- Upright plate that hangs one half of a robot's bale gripper from its top plate. The gripper may weigh little, because it counts as payload.
- Datum: tool face centre, z up.
- Above: the top plate's underside at z = -20, 200 mm wide, with holes for M8 at x = ±30 and ±80.
- At each end: a side plate's inner face at x = ±195. It has M8 clearance holes at z = -85, -108, -160 and -182; its top edge is at -55.
- A valve block, 150 x 50 mm, on one face: M5 at x = 2 and 138, z = -64.
- Air tubes pass through at x = -8 to 20, z about -162.
- Load: half of 140 kg, doubled for jerks.
- Lint, indoors. Need: 800 a year.

Doubled, half the load is about 1,400 N, so each end carries 700 N with a lever of 115 mm to the outer top screw. That makes 80 N m. The strip above the side openings, 80 mm high at that screw and 15 thick, sees under 10 MPa from it, even through that screw's hole. Strength is plentiful, and the thickness comes from the edges: M8 threads go into them, and 15 mm leaves 3.5 mm of metal on each side.

So I laser-cut 15 mm 6061-T6 and tap the edges in a jig. The top edge is as wide as the plate above it and slopes down to meet the side plates' top edges. Four screws at each end, spread over 97 mm of height, keep the frame square.

Three windows of 84 x 76 mm take out 0.7 kg, and the middle one passes the air tubes. They stop at z = -100, so the valve block keeps solid metal behind its screws.

The model, in FreeCAD:

```python
"""Cross plate, drawn lying flat: y here is the brief's z, from the same datum, and the valve block sits on the face at z = 15."""

import math
import FreeCAD as App
import Part
from FreeCAD import Vector

PITCHES = {3: 0.5, 4: 0.7, 5: 0.8, 6: 1, 8: 1.25, 10: 1.5, 12: 1.75, 16: 2, 20: 2.5}
UP = Vector(0, 0, 1)
RIGHT = Vector(0, 1, 0)
FRONT = Vector(-1, 0, 0)
REAR = Vector(1, 0, 0)


def both(*values):
    return [side * value for value in values for side in (-1, 1)]


def tapped(way, size, depth, spots, through=False):
    pitch = PITCHES[size]
    steps = [(size, depth)] if through else [(size, depth), (round(size - pitch + 0.01, 1), depth + math.ceil(2 * pitch))]
    return [Part.makeCylinder(diameter / 2, deep, spot, -way) for spot in spots for diameter, deep in steps]


def thread_depth(size, length, grip):
    """grip: from the joint face to under the heads."""
    return math.ceil(length - grip + 2 * PITCHES[size])


def panel(width, height, thickness, radius, at=(0, 0)):
    box = Part.makeBox(width, height, thickness, Vector(at[0] - width / 2, at[1] - height / 2, 0))
    corners = [e for e in box.Edges if e.BoundBox.XLength < 0.001 and e.BoundBox.YLength < 0.001]
    return box.makeFillet(radius, corners)


def symmetric(*half):
    """An outline from its +u half, bottom to top."""
    points = [Vector(u, v, 0) for u, v in half] + [Vector(-u, v, 0) for u, v in half[::-1]]
    return Part.Face(Part.makePolygon(points + points[:1]))


GRIPPER_HALF, SIDE_PLATE, CROSS_PLATE, HEADS_AT = 195, 12, 15, both(150)
GRIPPER_PLATE = (200, 2 * HEADS_AT[1] + CROSS_PLATE + 5, 20)
FRAME_TOP = -55

# Cross plate screws
top_spots = [Vector(x, -GRIPPER_PLATE[2], CROSS_PLATE / 2) for x in both(30, 80)]
holes = tapped(RIGHT, 8, thread_depth(8, 40, GRIPPER_PLATE[2]), top_spots)

# Valve screws
valve_spots = [Vector(70 + x, -64, CROSS_PLATE) for x in both(68)]
holes += tapped(UP, 5, CROSS_PLATE, valve_spots, through=True)

# Frame screws
for way in (FRONT, REAR):
    frame_spots = [Vector(way.x * GRIPPER_HALF, y, CROSS_PLATE / 2) for y in (-85, -108, -160, -182)]
    holes += tapped(way, 8, thread_depth(8, 30, SIDE_PLATE), frame_spots)

face = symmetric((GRIPPER_HALF, -200), (GRIPPER_HALF, FRAME_TOP), (GRIPPER_PLATE[0] / 2, -GRIPPER_PLATE[2]))
windows = [panel(84, 76, CROSS_PLATE, 18, (x, -138)) for x in (-112, 0, 112)]

plate = face.extrude(Vector(0, 0, CROSS_PLATE))
for tool in windows + holes:
    plate = plate.cut(tool)

result = plate.removeSplitter()
Part.show(result)
```
